This axle turns with the two free-running wheels at the front of a stock cart. From its middle, the wheels stand on their rails at ±1425 mm. Their hubs have 40 mm bores and a 10 mm cross hole at ±1370.5 mm. Bearings with 40 mm bores sit at ±1498 mm, and their inner rings end at ±1528 mm; a third sits at 219 mm on one side and keeps the axle from bowing. All of these slide on from the ends. Each wheel carries 8.6 kN, at walking pace or slower, a few trips a day. The place is dusty. One per cart, 60 a year.

Each wheel's 8.6 kN acts 73 mm from its bearing and bends the axle with about 630 N m. A plain 40 mm bar sees 100 MPa. The weak place is the 10 mm hole for the wheel's pin, where it rises to about 170 MPa, half of what C45 bears before it yields. A 35 mm bar would see about 290 MPa there, too close for a cart that has stock dropped on it.

The axle is a straight bar, 3056 mm long, ending level with the outer bearings' rings. Hubs and bearings must slide a long way, so there are no shoulders: it is ground centreless to 39.96 mm over its whole length, with a short taper at each end as a lead.

Bright bar is sawn, ground, cross-drilled at ±1370.5 mm and oiled.

The model, in CadQuery:

```python
"""Front axle."""

import cadquery as cq

SIDES = (-1, 1)
HUB_L = 25
AXLE_D = 40
AXLE_PLAY = 0.04
CROSS_PIN = 10
UNIT_RING = 51
WHEEL_FLANGE = (190, 12)
WHEEL_PLAY = 5
FLOOR_RAIL_X = 1400
AXLE_PLATE_T = 15
AXLE_PLATE_X = 1462
AXLE_HALF = AXLE_PLATE_X + AXLE_PLATE_T + UNIT_RING


def axle_profile(half):
    r = (AXLE_D - AXLE_PLAY) / 2
    return (r - 0.4, -half), (r, 2 - half), (r, half - 2), (r - 0.4, half)


WHEEL_X = FLOOR_RAIL_X - WHEEL_PLAY - WHEEL_FLANGE[1] - HUB_L
half = AXLE_HALF
pins = [s * (WHEEL_X + HUB_L / 2) for s in SIDES]

pin_holes = (
    cq.Workplane("YZ")
    .pushPoints([(0, z) for z in pins])
    .circle(CROSS_PIN / 2)
    .extrude(AXLE_D / 2, both=True)
)

axle = (
    cq.Workplane("XZ")
    .polyline([(0, -half), *axle_profile(half), (0, half)])
    .close()
    .revolve(360, (0, 0, 0), (0, 1, 0))
    .cut(pin_holes)
)

result = axle
```
